Lower housing half of a pluggable optical module; the rest mounts on it. Datum: centreline, the module's rear tip (2 behind this part's own), label face (x, y, z in mm).
- Cage: width 18.35; its flaps pull 100 N on side faces at y=33.8.
- Lid: seam z=5.7 to y=26, z=7.2 from y=28; M1.6 screws at (±7, 12.4) and (±6.6, 56.3).
- Board: underside z=2.25; 16.4 wide to y=27.1, 13 from y=28.8 to 47; notched R1.9 round the rear bosses. 1.0 cooling pad below, at y=24.15.
- Latch strip: arms 0.3 × 5.7 about z=4.2, x=±8.95, sunk to ±7.8 behind y=35, 2.1 high behind y=34.1; a tongue in each one's window, 3.3 high, stops at y=43.9 under 90 N. Its collar is ±8.35 inside, its floor z=-1.1.
- Springs: Ø1.5, 7.5 long, from y=62.65, x=±4.05, z=-0.3. A finger of the latch strip (the program's slider), 0.5 wide at its tip, slides in from the front and presses on each one's rear end.
- Port: axis z=5.2; receptacle 7.1 high, flange 13.8 wide and 1.2 thick at y=59.2, bonded up to 0.4 either way along y; plug sleeve needs 12.6 × 7.8, 3.5 deep from y=71.
- Fibre ribbon: 3.1 × 0.3, crosses the shielding bulkhead (y=47.9 to 50.9) at about z=5.3.
- Label: 14.8 × 27.2, at y=26.
200,000 a year; 0 to 70 °C.

The card leaves under 1 mm a side for wall and clearance, so I choose zinc die casting, which runs to a 0.7 mm rim, and to 0.63 where the seam is high, at y=28. Two side slides form the arm grooves. Bosses are drilled and tapped, and the casting is nickel plated.

Each deep side pocket has its floor at x=7.6 and ends in the shoulder at y=33.8. Outside the sunk arm the flaps find a ledge 0.93 deep and 3.4 high on each side, but touch it only with the edge of their sheet. At 0.25 thick, usual for such cages, that is 1.7 mm² in all, so 100 N gives 59 MPa, well under the 200 MPa or so at which the zinc yields. A block 2.8 high stands in each groove with its rear face at y=43.9 and stops the arm.

Ledges carry the board at z=2.25. A seat at z=1.4 leaves 0.85 for the pad, a squeeze of 15 %.

The mouth is 13.3 wide at the seam, because 2.5 degrees of draft brings it to 12.78 at the floor. The spring pockets below it leave 0.6 of zinc. Bevels at the nose spread the arms as the strip slides on. The label's recess is 0.2 deep.

CAD program (FreeCAD, mm):

```python
"""Cover."""

import FreeCAD as App
import Part
from FreeCAD import Vector
from math import radians, tan

WIDTH, HEIGHT = 18.35, 8.5
HALF = WIDTH / 2
STOP_Y = 4.2
SHOULDER_Y = STOP_Y + 29.6
DRAFT, EDGE_R, ROOT_R = 2.5, 0.3, 0.4
WALL_END_Y, STEP_Y, BAND_Y, NOSE_Y = 8.2, 53.6, 61.6, 71.0
TONGUE_Y, TONGUE_HALF, TONGUE_T = 2.0, 6.9, 0.7
BAND_Z = -1.4
NOSE_HALF, NOSE_Z, NOSE_R = 8.2, -0.8, 0.7
REAR_SEAM_Z, SEAM_Z, RAMP_Y = 5.7, 7.2, (26.0, 28.0)
FLOOR_Z, REAR_ROOM_HALF, ROOM_HALF, ROOM_STEP_Y = 0.9, 8.5, 6.9, 29.5
TRACK_GAP = 0.2
HOLE_Y, HOLE_D = 10.0, 1.4
LABEL_Y = 26.0
LABEL_SIZE = (14.8, 27.2)
LABEL_MARGIN, LABEL_DEPTH = 0.75, 0.2
SCREW_D = 1.6
BOSS_D = 3.3
TAP_DRILL, TAP_DEPTH, DRILL_DEPTH = 1.25, 3.95, 4.5
BOSS_XY = (7.0, 12.4)
SCREWS = [(*BOSS_XY, REAR_SEAM_Z), (6.6, 56.3, SEAM_Z)]  # x, y, top of boss
PLAY = 0.15
SHEET = 0.3
ARM_X, ARM_SUNK_X, ARM_Z, ARM_H = 8.95, 7.8, 4.2, 5.7
ARM_GAP = 0.05
ARM_JOGGLE_Y = (61.7, 60.8)
GROOVE_X, POCKET_X = ARM_X - SHEET / 2 - PLAY, ARM_SUNK_X - SHEET / 2 - ARM_GAP
BUMP_H = 2.1
BUMP_SLOT_Y = 30.2
POCKET_Y, ARM_WINDOW_Y, ARM_WINDOW_H = 43.9, 51.9, 3.3
SPRING_X, SPRING_Y, SPRING_Z = 4.05, 62.65, -0.3
SPRING_D = 1.5
SPRING_L = 7.5
FINGER_SLOT_W = 0.9
AXIS_Z, FACE_Y = 5.2, 60.5
MOUTH, MOUTH_R, MOUTH_Y, BODY_ROOM_W = (13.3, 8.0), 0.3, 65.5, 12.8  # the mouth clears the standard's 12.6 x 7.8 for the sleeve
FLANGE_W = 13.8
FLANGE_Y = (-1.9, -0.7)
BODY_H = 7.1
PORT_SET = 0.4
PORT_PLAY = 0.1
BULKHEAD_Y, PASSAGE_W, PASSAGE_Z = (47.9, 50.9), 3.7, 4.6  # the passage cuts off below 40 GHz
CARD_Z = 2.25
LEDGES = [(7.8, WALL_END_Y + 0.8), (7.8, 23.5), (6.2, 36.0), (6.2, 45.4)]  # carry the board's margins
ARRAY_Y = 25.7
ARRAY = (1.6, 0.8, 0.25)
DIE = (2.2, 2.0, 0.25)
DIE_GAP = 0.15
DIE_Y = ARRAY_Y - ARRAY[1] / 2 - DIE_GAP - DIE[1] / 2
PAD_SEAT_L = 15.0
PAD_SEAT_Z = 1.4


def prism(points, direction):
    """A closed outline, extruded."""
    return Part.Face(Part.makePolygon(points + points[:1])).extrude(direction)


def block(width, y0, y1, z0, z1, x=0, r=0.5, draft=DRAFT, end_r=0):
    """A rounded rectangle at z0 that narrows by its draft toward z1, where end_r rounds its edges."""
    w, l, h = width / 2, (y1 - y0) / 2, abs(z1 - z0)
    inset = h * tan(radians(draft))
    part = Part.makeWedge(-w, 0, -l, inset - l, inset - w, w, h, l, l - inset, w - inset)
    turn = App.Rotation(Vector(1, 0, 0), 90 if z1 > z0 else -90)
    part.Placement = App.Placement(Vector(x, (y0 + y1) / 2, z0), turn)
    if r:
        part = part.makeFillet(r, [e for e in part.Edges if abs(e.Vertexes[0].Z - e.Vertexes[-1].Z) > 0.1])
    if end_r:
        part = part.makeFillet(end_r, [e for e in part.Edges if all(abs(v.Z - z1) < 1e-4 for v in e.Vertexes)])
    return part


def peg(d, x, y, z0, z1):
    """A drafted boss or core pin, d across at z0."""
    return Part.makeCone(d / 2, d / 2 - (z1 - z0) * tan(radians(DRAFT)), z1 - z0, Vector(x, y, z0))


def bar(width, height, y0, y1, x=0, z=0, r=0):
    """A rectangle across the port's axis, from y0 to y1."""
    part = Part.makeBox(width, y1 - y0, height, Vector(x - width / 2, y0, z - height / 2))
    if r:
        part = part.makeFillet(r, [e for e in part.Edges if e.BoundBox.YLength > 1])
    return part


def across(points, width):
    """A side outline (y, z), extruded across the module."""
    return prism([Vector(-width / 2, y, z) for y, z in points], Vector(width, 0, 0))


def both(shape):
    """A shape and its twin on the other side."""
    # the compound keeps the shape's own Placement out of the mirror
    twin = Part.makeCompound([shape]).mirror(Vector(0, 0, 0), Vector(1, 0, 0))
    return shape.fuse(twin)


def lean(height):
    """How far an end face leans over its height."""
    return height * tan(radians(1))


def mouth():
    """Room for the sleeve of an MPO plug; it is widest at the seam."""
    ends = [(MOUTH[0] / 2 - abs(z - SEAM_Z) * tan(radians(DRAFT)), z) for z in (AXIS_Z - MOUTH[1] / 2, SEAM_Z, AXIS_Z + MOUTH[1] / 2)]
    outline = ends + [(-x, z) for x, z in ends[::-1]]
    room = prism([Vector(x, MOUTH_Y, z) for x, z in outline], Vector(0, 15, 0))
    return room.makeFillet(
        MOUTH_R, [e for e in room.Edges if e.BoundBox.YLength > 1 and abs(e.CenterOfMass.z - SEAM_Z) > 1]
    )


def cover_casting():
    groove_z = ARM_Z - ARM_H / 2 - PLAY
    cover = across([(WALL_END_Y, 0), (STEP_Y, 0), (STEP_Y, BAND_Z), (BAND_Y, BAND_Z), (BAND_Y, SEAM_Z), (RAMP_Y[1], SEAM_Z),
                    (RAMP_Y[0], REAR_SEAM_Z), (WALL_END_Y + lean(REAR_SEAM_Z), REAR_SEAM_Z), (WALL_END_Y, TONGUE_T)], WIDTH)
    cover = cover.makeFillet(EDGE_R, [
        e for e in cover.Edges
        if e.CenterOfMass.z < BAND_Z + 0.1 or (abs(e.CenterOfMass.z) < 0.1 and e.BoundBox.YLength > 1)
    ])
    side = [(TONGUE_HALF, TONGUE_Y), (TONGUE_HALF, WALL_END_Y), ((WIDTH - 1) / 2, WALL_END_Y), ((WIDTH - 1) / 2, WALL_END_Y + 1)]
    tongue = prism([Vector(x, y, 0) for x, y in side + [(-x, y) for x, y in side[::-1]]], Vector(0, 0, TONGUE_T))
    tongue = tongue.makeFillet(0.5, [
        e for e in tongue.Edges if e.BoundBox.ZLength > 0.1 and abs(e.CenterOfMass.x) < TONGUE_HALF + 0.1
    ])
    cover = cover.fuse(tongue)
    # nose, which the slider's collar wraps
    nose = bar(2 * NOSE_HALF, 14, BAND_Y, NOSE_Y, z=NOSE_Z + 7, r=NOSE_R).common(
        across([(BAND_Y, BAND_Z), (NOSE_Y, BAND_Z), (NOSE_Y, TONGUE_T), (NOSE_Y - lean(SEAM_Z), SEAM_Z), (BAND_Y, SEAM_Z)], WIDTH))
    cover = cover.fuse(nose)
    # rooms for board, ferrule, receptacle and plug
    flange, bed = [FACE_Y + y for y in FLANGE_Y], AXIS_Z - BODY_H / 2 - PORT_PLAY
    rooms = [block(2 * REAR_ROOM_HALF + 0.1, 0, ROOM_STEP_Y, SEAM_Z, FLOOR_Z, r=0.8, end_r=ROOT_R),
             block(2 * ROOM_HALF, RAMP_Y[0], BULKHEAD_Y[0], SEAM_Z, FLOOR_Z, r=0.8, end_r=ROOT_R),
             block(2 * ROOM_HALF, BULKHEAD_Y[1], flange[0] + 1, SEAM_Z, bed, r=0.8, end_r=ROOT_R),
             block(BODY_ROOM_W, flange[0], MOUTH_Y + 1, SEAM_Z, bed),
             block(PASSAGE_W, BULKHEAD_Y[0] - 1, BULKHEAD_Y[1] + 1, SEAM_Z, PASSAGE_Z), mouth()]
    for room in rooms:
        cover = cover.cut(room)
    # rear bulkhead, board ledges, seat of the pad, tapped bosses, and the slot for the receptacle's flange
    cover = cover.fuse(block(WIDTH - 1, WALL_END_Y + 0.1, WALL_END_Y + 3, FLOOR_Z, CARD_Z - TRACK_GAP, r=0))
    for x, y in LEDGES:
        cover = cover.fuse(both(block(1.8, y - 0.7, y + 1.1, FLOOR_Z, CARD_Z, x=x, r=0.3)))
    cover = cover.fuse(block(WIDTH - 1, DIE_Y - PAD_SEAT_L / 2, DIE_Y + PAD_SEAT_L / 2, FLOOR_Z, PAD_SEAT_Z, r=0))
    for x, y, top in SCREWS:
        cover = cover.fuse(both(peg(BOSS_D + 2 * (top - FLOOR_Z) * tan(radians(DRAFT)), x, y, FLOOR_Z, top)))
    cover = cover.cut(block(FLANGE_W + 0.8, flange[0] - PORT_SET - 0.3, flange[1] + PORT_SET + 0.3, SEAM_Z, bed, r=0.3))
    # arm grooves; the cage's flap catches on the shoulder behind the deep pocket, the stop tongue on the block before it
    for x, y0, y1 in ((NOSE_HALF, ARM_JOGGLE_Y[1] - 0.4, BAND_Y + 1), (GROOVE_X, POCKET_Y, BAND_Y), (POCKET_X, SHOULDER_Y, POCKET_Y)):
        cover = cover.cut(both(block(2, y0, y1, groove_z, HEIGHT, x=x + 1, r=0, draft=0)))
    cover = cover.makeChamfer(0.3, [
        e for e in cover.Edges
        if e.BoundBox.ZLength > 1 and abs(e.CenterOfMass.y - SHOULDER_Y) < 0.1 and abs(e.CenterOfMass.x) > HALF - 0.1
    ])
    cover = cover.cut(both(bar(2, BUMP_H + 0.5, BUMP_SLOT_Y, SHOULDER_Y, x=POCKET_X + 1, z=ARM_Z)))
    cover = cover.fuse(both(bar(1, ARM_WINDOW_H - 0.5, POCKET_Y, ARM_WINDOW_Y - 0.4, x=HALF - 0.5, z=ARM_Z)))
    # lead-ins, as high as the grooves, that spread the arms over the nose and over the blocks
    for x, y, depth in ((NOSE_HALF, NOSE_Y, 0.9), (HALF, ARM_WINDOW_Y - 0.4, 0.4)):
        wedge = prism(
            [Vector(x - depth, y, groove_z), Vector(x, y - 1.5 * depth, groove_z), Vector(x, y, groove_z)],
            Vector(0, 0, 2 * (ARM_Z - groove_z)),
        )
        cover = cover.cut(both(wedge))
    # spring pockets, and the slots by which the slider's fingers enter them
    for width, end in ((SPRING_D + 0.35, SPRING_Y + SPRING_L), (FINGER_SLOT_W, NOSE_Y + 1)):
        cover = cover.cut(both(block(width, BAND_Y, end, NOSE_Z, SPRING_Z + SPRING_D / 2 + PLAY, x=SPRING_X, r=0)))
    # label recess and blind hole
    w, length = (v + 2 * LABEL_MARGIN for v in LABEL_SIZE)
    cover = cover.cut(block(w, LABEL_Y - length / 2, LABEL_Y + length / 2, 0, LABEL_DEPTH, r=1.3, draft=20))
    return cover.cut(peg(HOLE_D, 0, HOLE_Y, 0, 1.2))


cover = cover_casting()
for x, y, top in SCREWS:
    for d, depth in ((TAP_DRILL, DRILL_DEPTH), (SCREW_D, TAP_DEPTH)):
        cover = cover.cut(both(Part.makeCylinder(d / 2, depth, Vector(x, y, top), Vector(0, 0, -1))))

result = cover.removeSplitter()
Part.show(result)
```
